At each end of a motor's stator core, the coils must turn round the teeth without touching steel or slipping off, at up to about 110 °C. The core's end face is the datum: twelve teeth 8.4 mm wide run from 32.2 to 48 mm from the axis, their wider heads reach in to 30 mm and leave 3 mm between them for the winding needle, Ø3 holes lie on Ø102 at 30° and every 90°, slot liners stand out 2 mm beside the teeth, and each coil has 24 turns of Ø1.28 wire whose innermost turn arches at least 6.1 mm above the face and whose outermost reaches 10.1 mm. At one end a connection carrier rests 11 mm above the face, with four keys 4 mm wide and 2.5 mm high at 45° and every 90°, 50.8 mm out; the rotor needs Ø60 free, the housing leaves Ø108, and 10,000 are made a year.

One moulding covers all twelve teeth, in flame-retardant PA6-GF30, which stays stiff at the winding's temperature. A saddle 6.1 mm high lies on each tooth. Its top is round, so the wire bends over it without an edge. The saddle is 0.1 mm narrower than the tooth, which leaves the liners their place beside it.

An inner wall on each tooth and an outer ring at Ø100 keep the coil in. Both are 11 mm high, above the highest turn, and the outer ring gives the carrier its seat. Four notches in the ring, 4.1 mm wide and 2.8 mm deep, take the carrier's keys, so the same piece fits either end.

Four tapered pegs, Ø2.6 and 3 mm long, place it on the core. The saddles are cored out from below, to walls of about 1.6 mm at the crown and the sides and 1 mm at the round shoulders, so they don't sink there. Each hollow runs 1.5 mm past the tooth's outer end, to 49.5 mm from the axis. If it stopped at 48 mm, the saddle would run solid into the ring, 3.6 mm thick, and could sink; this leaves 2.1 mm and stays 0.2 mm clear of the pegs. The inner walls and the outer ring taper along the tool's opening.

The part in CadQuery (millimetres):

```python
"""End insulator. Lies on an end of the stack (z = 0): a saddle on each tooth, between an inner and an outer wall that keep the coil.

Four notches in the outer wall take the keys of the bus carrier."""

import math
import cadquery as cq

DRAFT = 3
SLOTS = 12
TOOTH_W = 8.4
SHOE = 32.2
YOKE = 48
HOLLOW_END = 49.5  # runs on toward the outer ring, to keep the wall even, but stays clear of the pegs
SLOT_OPENING = 3
SLOT_ANGLE = 360 / SLOTS
PEG_CIRCLE = 102
PEG_D = 2.6
PEG_L = 3
PLATE_D, PLATE_T, WALL_D, WALL_T, WALL_H, SADDLE_H = 106, 1.5, 100, 1.6, 11, 6.1
CARRIER_PLAY = 0.1
CARRIER_KEY_W = 4
CARRIER_KEY_H = 2.5


def tan(degrees):
    return math.tan(math.radians(degrees))


def saddle_hollow():
    """Cores a saddle out from below; the wall is thinnest at the round shoulders."""
    outline = cq.Sketch().rect(HOLLOW_END - SHOE, TOOTH_W - 2 * WALL_T).vertices().fillet(1.5)
    return (
        cq.Workplane("XY", origin=((SHOE + HOLLOW_END) / 2, 0, 0))
        .placeSketch(outline)
        .extrude(SADDLE_H - WALL_T, taper=DRAFT)
        .faces(">Z")
        .edges()
        .fillet(1)
    )


saddle_r = (TOOTH_W - 0.1) / 2
saddle = (
    cq.Workplane("YZ")
    .workplane(offset=SHOE - WALL_T / 2)
    .moveTo(-saddle_r, 0)
    .lineTo(-saddle_r, SADDLE_H - saddle_r)
    .threePointArc((0, SADDLE_H), (saddle_r, SADDLE_H - saddle_r))
    .lineTo(saddle_r, 0)
    .close()
    .extrude(WALL_D / 2 - SHOE + WALL_T / 2 + 0.4)
)
inner_wall = (
    cq.Workplane("XY", origin=(SHOE - 0.1 - WALL_T / 2, 0, 0))
    .rect(WALL_T + 0.1, 2 * SHOE * tan(SLOT_ANGLE / 2) - SLOT_OPENING - 1)
    .extrude(WALL_H, taper=0.7)
)
tooth = saddle.union(inner_wall)

yoke_r = (YOKE + 0.05) / math.cos(math.radians(SLOT_ANGLE / 2))
yoke_angles = [math.radians((i + 0.5) * SLOT_ANGLE) for i in range(SLOTS)]
plate = (
    cq.Workplane("XY")
    .circle(PLATE_D / 2)
    .polyline([(yoke_r * math.cos(a), yoke_r * math.sin(a)) for a in yoke_angles])
    .close()
    .extrude(PLATE_T)
)
outer_wall = (
    cq.Workplane("XZ")
    .polyline([(WALL_D / 2 - 0.15, 0), (WALL_D / 2 + WALL_T, 0), (WALL_D / 2 + WALL_T - 0.15, WALL_H), (WALL_D / 2, WALL_H)])
    .close()
    .revolve(360, (0, 0, 0), (0, 1, 0))
)
insulator = plate.union(outer_wall)

hollow = saddle_hollow()
for i in range(SLOTS):
    insulator = insulator.union(tooth.rotate((0, 0, 0), (0, 0, 1), i * SLOT_ANGLE))
    insulator = insulator.cut(hollow.rotate((0, 0, 0), (0, 0, 1), i * SLOT_ANGLE))

peg = cq.Solid.makeCone(PEG_D / 2, PEG_D / 2 - 0.15, PEG_L, cq.Vector(0, 0, 0), cq.Vector(0, 0, -1))
pegs = (
    cq.Workplane("XY")
    .polarArray(PEG_CIRCLE / 2, SLOT_ANGLE, 360, 4)
    .eachpoint(lambda loc: peg.moved(loc))
)
insulator = insulator.union(pegs)

notches = (
    cq.Workplane("XY", origin=(0, 0, WALL_H))
    .polarArray((WALL_D + WALL_T) / 2, 1.5 * SLOT_ANGLE, 360, 4)
    .rect(2 * WALL_T, CARRIER_KEY_W + CARRIER_PLAY)
    .extrude(-CARRIER_KEY_H - 0.3, taper=0.7)
)
result = insulator.cut(notches)
```
